The last gear of a robot wrist turns the hollow tool flange. Zero is the rear face of the flange's roller bearing; count rearward.

The flange offers a ground seat of 56.04 mm from zero to 11, with a snap ring from 12. The bearing's inner ring, 60 mm bore and 66 mm shoulder, needs support at zero. The mating pinion has 17 teeth of module 0.8, 20° pressure angle, on an axis 42 mm away; it covers 2.5 to 12.5. The surrounding bore is 73 mm.

The torque at the flange reaches 18 N m in both directions, at about 105 rpm, in gear grease. That is the drive's peak; it is rated at 9 N m. Play in the mesh shows at the welding wire, so the gear must run true: the pair is set to 0.04 mm, and run-out eats into that. We need 400 a year.

The centre distance gives 2 × 42 / 0.8 − 17 = 88 teeth and a 72 mm tip circle, which just clears the 73 mm bore. The tooth load is 18 / 0.0352 = 511 N. Over a 9 mm face that bends the teeth with roughly 160 MPa, which is modest. The flanks decide: they are pressed with 190 × 2.5 × 0.88 × √(511 / (13.6 × 9) × 105 / 88), about 930 MPa, while steel of 30 HRC lasts at about 770, or 12 N m. The rated 9 N m gives 660 MPa and only short peaks go beyond the limit, so the teeth needn't be surface-hardened, but there is little to spare.

That allows 42CrMo4 bought at 30 HRC. The blank is turned from tube, its bore is ground, and the teeth are hobbed on a mandrel in that bore. No quench follows, so the thin ring stays round and the teeth run true to the seat.

The 56 mm bore is shrunk on with 0.04 mm of interference, so no key weakens the 6 mm rim. Ahead of the teeth a plain 65 mm collar, 3 mm long, reaches zero and backs the bearing's inner ring.

CAD program (CadQuery, mm):

```python
"""Ring gear. z rises forward: the bearing's rear face, the brief's zero, is at z = 76, and the gear's rear end at z = 64."""

import math
import cadquery as cq


def polar(radius, angle):
    return radius * math.cos(math.radians(angle)), radius * math.sin(math.radians(angle))


GEAR_MODULE = 0.8
RING_TEETH = 88
BACKLASH = 0.02
CROSS_Y = 76
GEAR_Y = 64
GEAR_W = 9
GEAR_SEAT = 56


def flank(module, teeth, backlash):
    """One involute flank from root to tip, as (radius, degrees from the tooth's middle)."""
    pitch, involute = module * teeth / 2, lambda angle: math.tan(angle) - angle
    base, root, tip = pitch * math.cos(math.radians(20)), pitch - 1.25 * module, pitch + module
    half = (math.pi * module / 2 - backlash) / 2 / pitch + involute(math.radians(20))
    return [(r, math.degrees(half - involute(math.acos(min(base / r, 1))))) for r in (root + (tip - root) * k / 5 for k in range(6))]


def spur(module, teeth, level):
    """A spur gear's closed outline at this level; a tooth stands on +x."""
    side = flank(module, teeth, BACKLASH)
    (root, foot), (tip, land) = side[0], side[-1]
    outline = cq.Workplane("XY", origin=(0, 0, level)).moveTo(*polar(root, -foot))
    for angle in (360 * k / teeth for k in range(teeth)):
        outline = (
            outline
            .spline([polar(r, angle - a) for r, a in side[1:]], includeCurrent=True)
            .lineTo(*polar(tip, angle + land))
            .spline([polar(r, angle + a) for r, a in side[-2::-1]], includeCurrent=True)
            .lineTo(*polar(root, angle + 360 / teeth - foot))
        )
    return outline.close()


hub = cq.Workplane("XY", origin=(0, 0, GEAR_Y)).circle(65 / 2).extrude(CROSS_Y - GEAR_Y)

result = (
    spur(GEAR_MODULE, RING_TEETH, GEAR_Y)
    .extrude(GEAR_W)
    .union(hub)
    .faces(">Z").workplane()
    .hole(GEAR_SEAT)
    .faces(">Z").edges(cq.selectors.RadiusNthSelector(0))
    .chamfer(0.5)
)
```
